The thumb of a robot hand swings across the palm, and this part links the swing shaft to the thumb's own motor. Take the thumb's first joint as datum, with z up the hand.

The thumb motor's gearbox spans x = ±6 and y = -8.5 to 1.5, and ends at z = 20. Above it a round can, 9.6 mm across and centred at y = -3.5, goes on to z = 34. The gearbox has M2 threads in its face at x = 6, at y = -3.5, z = 12 and 17.

The swing shaft is 3 mm thick with a flat. It runs parallel to z at x = -25, y = 1, and its free end reaches from z = 19.5 to 25. The palm has a slot for the part from z = 19.5 to 33.

The thumb presses with up to 12 N, 49 mm below the datum. It must come off the shaft for repair. 200 a year.

Shaft and motor stand side by side, 25 mm apart, and the only way between them is past the motor's round can. So the part is a flat bar with a tongue that turns down the gearbox's outer face. It is milled from 7075.

The bar is 5.5 mm thick, from z = 20.5 to 26, just above the gearbox and inside the palm's slot. It starts from a 14 mm eye on the shaft, and passes the can with 0.7 mm to spare. An M3 set screw in the eye bears on the shaft's flat; it drives the thumb and lets it go for repair.

The tongue is 3 mm thick and 8 mm wide, with two clear holes for the motor's M2 screws. The thumb's 12 N acts 66 mm below the upper hole, where 5.6 mm of width is left: 792 / 8.4 = 94 MPa, small for this alloy.

CAD program (FreeCAD, mm):

```python
"""Thumb carrier. From the swing motor's shaft, past the thumb's own motor and down its outer face; about the thumb's first joint."""

import math
import FreeCAD as App
import Part
from FreeCAD import Vector

THUMB_ROWS = [(-9, -9, 9, -10.5, 12.5, 3, 1), (3, -10.5, 10.5, -11, 13, 3, 1), (18, -11, 12, -11.5, 13.5, 3, 1), (37, -11, 11, -11.5, 13.5, 3, 1)]  # the ball of the thumb, about its first joint
PRESS = 0.02
CUTTER = 4.2  # inside corners of milled links
CLEARANCE = {2: 2.4, 2.5: 2.9, 3: 3.4, 4: 4.5, 5: 5.5, 6: 6.6, 8: 9}  # ISO 273
EAR_T = 3
FINGER_W = 17
BONE_Y = (3, 8.5)
BONE_EYE = 14
FINGER_PIN = (3, 12, 5)
SET_SCREW = (3, 5)
SWING_AT, THUMB_REACH, THUMB_Z = (7, 27, -51), 25, -65  # the thumb swings about an axis along the hand, and bends so far out from it
FINGER_MOTOR = (12, 10, 34)
MOTOR_SHIFT = -3.5
MOTOR_SCREWS = (12, 17)
X, Y, Z = Vector(1, 0, 0), Vector(0, 1, 0), Vector(0, 0, 1)

CARRIER_EYE = Vector(-THUMB_REACH, THUMB_ROWS[0][-1], SWING_AT[2] - THUMB_Z - MOTOR_SHIFT)
CARRIER_Z = [CARRIER_EYE.z + y for y in BONE_Y]


def finger_screws(grip):
    start = FINGER_MOTOR[0] / 2 + grip
    return [Part.makeCylinder(CLEARANCE[2] / 2, grip, Vector(start, MOTOR_SHIFT, z), -X) for z in MOTOR_SCREWS]


def shaft_eye(at):
    """A set screw on the shaft's flat drives the piece, and frees it for repair."""
    shaft = Part.makeCylinder((FINGER_PIN[0] + PRESS) / 2, FINGER_W, at, Z)
    screw = Part.makeCylinder(SET_SCREW[0] / 2, BONE_EYE, at + Z * (sum(BONE_Y) / 2), -X)
    return [shaft, screw]


face, wide = FINGER_MOTOR[0] / 2, FINGER_MOTOR[1] - 2
x, y, z = CARRIER_EYE.x, CARRIER_EYE.y, CARRIER_Z[0]
r = BONE_EYE / 2
outer, low = face + EAR_T, MOTOR_SHIFT - wide / 2

# inside corner between the arm and the motor's ear
corner = Vector(face - CUTTER, y + 1 - CUTTER, z)
corner_mid = corner + (X + Y) * (CUTTER / math.sqrt(2))

# inside corner between the arm and the round eye
neck = Vector(x + math.sqrt((r + CUTTER) ** 2 - (1 - CUTTER) ** 2), y + 1 - CUTTER, z)
to_eye = (Vector(x, y, z) - neck).normalize()
neck_mid = neck + (to_eye + Y).normalize() * CUTTER
neck_end = neck + to_eye * CUTTER

top = Vector(x, y + r, z)
p1 = Vector(outer, y + r, z)
p2 = Vector(outer, low, z)
p3 = Vector(face, low, z)
p4 = corner + X * CUTTER
p5 = corner + Y * CUTTER
p6 = neck + Y * CUTTER

outline = Part.Wire([
    Part.LineSegment(top, p1).toShape(),
    Part.LineSegment(p1, p2).toShape(),
    Part.LineSegment(p2, p3).toShape(),
    Part.LineSegment(p3, p4).toShape(),
    Part.Arc(p4, corner_mid, p5).toShape(),
    Part.LineSegment(p5, p6).toShape(),
    Part.Arc(p6, neck_mid, neck_end).toShape(),
    Part.Arc(neck_end, Vector(x - r, y, z), top).toShape(),
])
carrier = Part.Face(outline).extrude(Z * (CARRIER_Z[1] - CARRIER_Z[0]))

ear_z = MOTOR_SCREWS[0] - EAR_T
ear = Part.makeBox(EAR_T, wide, CARRIER_Z[0] - ear_z, Vector(face, low, ear_z))
carrier = carrier.fuse(ear).removeSplitter()

for hole in shaft_eye(CARRIER_EYE) + finger_screws(EAR_T):
    carrier = carrier.cut(hole)

result = carrier.removeSplitter()
Part.show(result)
```
